A short, visible brass-coloured column joins a desk globe's wooden base to the 4 mm thick metal arc that holds the ball. Take the centre of the column's foot, on the wood, as datum. The arc stands upright with a flat, 11 mm long, 12 mm above the datum, and has an M3 thread right through it at 17.5 mm, square to its faces. An M3 x 8 button-head screw, head 5.7 mm across, enters there from behind and must not show in front. From below, an M5 stud comes up through a 5.5 mm hole in the wood, reaches 7.5 mm above the datum and pulls with 600 N; the wood bears about 10 MPa. A hand on the ball can add 100 N, acting 6.3 mm to one side along the arc. 20,000 are needed yearly.

Free-cutting brass gives the colour without plating and turns and taps cleanly. The body is turned from bar, then slotted and cross-drilled on a mill.

Alone, the 12 mm body would leave 82 mm² of foot around the hole, so the stud's pull would give 7.3 MPa. The hand would add about 5.5 at one edge, which makes 12.8, passes 10 and may mark the wood. So the column has a flange 13.4 mm across and 2 mm high at the foot, which the bar for the bead already allows. With a 0.2 mm edge that leaves 109 mm², and the stud's 5.5 MPa and the hand's 3.9 then make 9.4.

The slot is 4.3 mm wide for the 4 mm arc, with its floor at 12 mm. The M5 hole ends at 10.7 mm with the drill's point, leaving 1.3 mm of brass under the slot. A flat seat 5.1 mm behind the axis leaves 2.95 mm of cheek under the screw head. The screw draws the arc against this cheek, and its tip ends in a blind hole in the front cheek, with 2.5 mm of metal before the surface.

The column is 24 mm high, with a sloped crown and a 13.4 mm bead below the slot.

CAD program (FreeCAD, mm):

```python
"""Post."""

from math import radians, tan

import FreeCAD as App
import Part
from FreeCAD import Vector

ARC_T = 4
POST_D, POST_H, CROWN_H, POST_EDGE, SOLE_EDGE = 12, 24, 1.5, 0.4, 0.2
BEAD_D, BEAD_Z, BEAD_H, BEAD_ROOT = 13.4, 9.5, 1.4, 0.25
FLANGE_D, FLANGE_H = BEAD_D, 2  # spreads the load on the wood
SLOT_W, SLOT_Z = ARC_T + 0.3, 12
SCREW_L = 8
SCREW_Z = 17.5
SPOT_D, SPOT_Y = 6, 5.1  # the head's seat on the rear cheek
SCREW_HOLE, SCREW_HOLE_L = 3.4, SCREW_L + 0.6  # ends blind in the front cheek
STUD_D = 5
STUD_PITCH = 0.8
STUD_HOLE = 9.9


def drilled(d, pitch, depth):
    """A blind tapped hole that rises from z = 0, with the drill's point."""
    core = (d - pitch) / 2
    point = Part.makeCone(core, 0, core * tan(radians(20)), Vector(0, 0, depth))
    return Part.makeCylinder(d / 2, depth).fuse(point)


def rims(shape, radius, low, high):
    """The circular edges of a given radius between two heights."""
    return [
        e
        for e in shape.Edges
        if isinstance(e.Curve, Part.Circle)
        and abs(e.Curve.Radius - radius) < 0.01
        and low < e.Curve.Center.z < high
    ]


def turned_post():
    r = POST_D / 2
    flange = Part.makeCylinder(FLANGE_D / 2, FLANGE_H)
    shaft = Part.makeCylinder(r, POST_H - CROWN_H)
    crown = Part.makeCone(r, ARC_T / 2, CROWN_H, Vector(0, 0, POST_H - CROWN_H))
    post = flange.multiFuse([shaft, crown]).removeSplitter()
    post = post.makeFillet(POST_EDGE, rims(post, r, BEAD_Z, POST_H))
    post = post.makeFillet(SOLE_EDGE, rims(post, FLANGE_D / 2, -1, FLANGE_H / 2))

    bead = Part.makeCylinder(BEAD_D / 2, BEAD_H, Vector(0, 0, BEAD_Z - BEAD_H / 2))
    post = post.fuse(bead).removeSplitter()
    # the bead's edges and the flange's upper one
    post = post.makeFillet(POST_EDGE, rims(post, BEAD_D / 2, FLANGE_H / 2, POST_H))
    post = post.makeFillet(BEAD_ROOT, rims(post, r, 0, BEAD_Z + BEAD_H))
    return post.cut(drilled(STUD_D, STUD_PITCH, STUD_HOLE))


slot = Part.makeBox(BEAD_D, SLOT_W, POST_H, Vector(-BEAD_D / 2, -SLOT_W / 2, SLOT_Z))

# the screw draws the meridian against the rear cheek
seat = Vector(0, SPOT_Y, SCREW_Z)
spot = Part.makeCylinder(SPOT_D / 2, POST_D, seat, Vector(0, 1, 0))
screw_hole = Part.makeCylinder(SCREW_HOLE / 2, SCREW_HOLE_L, seat, Vector(0, -1, 0))

result = turned_post().cut(slot).cut(spot).cut(screw_hole)
Part.show(result)
```
